Inside an electric linear actuator, the inner end of a 20 mm piston rod has to stay central in an aluminium barrel of 42 mm bore while it travels about 105 mm at some 4 mm/s. The part that does this is clamped between the rod's end and a 28 mm lead-screw nut, whose 16 mm threaded nose passes through it into the rod. At full stroke it also runs against the end of the gland, a face from 24 to 41 mm in diameter, with up to 7.6 kN; the space is sealed and dry, and nine are needed a year.

Sliding on aluminium and stopping the stroke call for a bearing metal that is also strong, so the ring is turned from phosphor bronze. A plastic ring would creep under the clamped thread.

It is 41.7 mm across, which leaves 0.15 mm on each side in the barrel: enough to slide freely, and little enough to keep the nut in line with the screw. The bore is 16.1 mm and just passes the nut's nose. Both outer edges have a 0.5 mm chamfer, so that they do not scrape the barrel.

The ring is 6 mm thick. At the stop, 7.6 kN spreads over about 860 mm² of the gland's face, or 9 MPa. The nut backs the ring up to 28 mm in diameter, so part of the force passes straight through it.

The model, in OpenSCAD:

```openscad
// Guide ring.

$fn = 96;

BARREL_BORE = 42;
GUIDE_T = 6;

module sleeve(outer, bore, length, edge = 0.3) {
    a = bore / 2;
    b = outer / 2;
    // A turned part's half section, from (radius, z).
    rotate_extrude()
        polygon([
            [a, 0], [b - edge, 0], [b, edge],
            [b, length - edge], [b - edge, length], [a, length]
        ]);
}

sleeve(BARREL_BORE - 0.3, 16.1, GUIDE_T, 0.5);
```
